Front right caster of a robotic mower: we need the piece that joins the wheel to its swivel. Datum is the swivel axis at ground level.

The swivel's bush has an 8.1 mm bore from 110.5 to 138 mm up. Above it a push-on clip grips at 145 mm and a cap takes 146 to 151 mm; both are made for 7.94 mm round.

The wheel is 96 mm across and 42 wide. As the mower backs up, the wheel stands 21 mm ahead of the swivel axis, its middle 48 mm up, and opens only toward the mower's middle. Its two bearings, 8 mm bore, lie 7 to 14 mm inward and 4 to 11 mm outward of its middle and slide on by hand. A stop follows 15.3 mm outward. A second push-on clip for 7.94 mm round grips the axle 7 mm inward, against the inner bearing, and keeps the wheel from sliding off.

Allow 100 N upward and 100 N forward at its axle. Mud and wet grass; 50,000 a year.

One bent bar can be swivel pin, arm and axle at once. Bright 304 bar of 7.94 mm doesn't rust, and its drawn skin is good enough to run in the bush and to carry the bearings, so nothing is machined but the 0.5 mm end chamfers.

From the bush the bar turns inward at 99 mm height, runs 34 mm sideways, slopes down beside the wheel and turns back through it, ending 15 mm outward of its middle. All three bends are square, with 9 mm radius.

At 99 mm the bar passes over the tread with 3 mm to spare, and its bend ends 2.5 mm below the bush. The 34 mm leave 9 mm beside the wheel.

The worst section is at the bush's foot. The forward push acts 62.5 mm below it and the upward one 21 mm ahead of it: 8.35 N m on 49 mm³, or 170 MPa. Even soft 304 yields above that.

CAD program (build123d, mm):

```python
"""Right stem."""

from build123d import *

CASTER_R = 48
TRAIL = 21
STEM_D, STEM_BEND, STEM_OFFSET, STEM_RUN_Z, STEM_TOP, STEM_END = 7.94, 9, 34, 99, 151, 15  # 5/16 inch bar, onto which 608 bearings slide by hand


def stem_corners(side):
    """The stem's path from its top to the end of its axle; it passes the wheel on the inner side."""
    y = -side * STEM_OFFSET
    return [(0, 0, STEM_TOP), (0, 0, STEM_RUN_Z), (0, y, STEM_RUN_Z), (TRAIL, y, CASTER_R), (TRAIL, side * STEM_END, CASTER_R)]


side = -1

with BuildPart() as stem:
    with BuildLine() as path:
        FilletPolyline(*stem_corners(side), radius=STEM_BEND)
    with BuildSketch(Plane.XY.offset(STEM_TOP)):
        Circle(STEM_D / 2)
    sweep(path=path.line)
    chamfer([e for f in stem.faces().filter_by(GeomType.PLANE) for e in f.edges()], 0.5)

result = stem.part
```
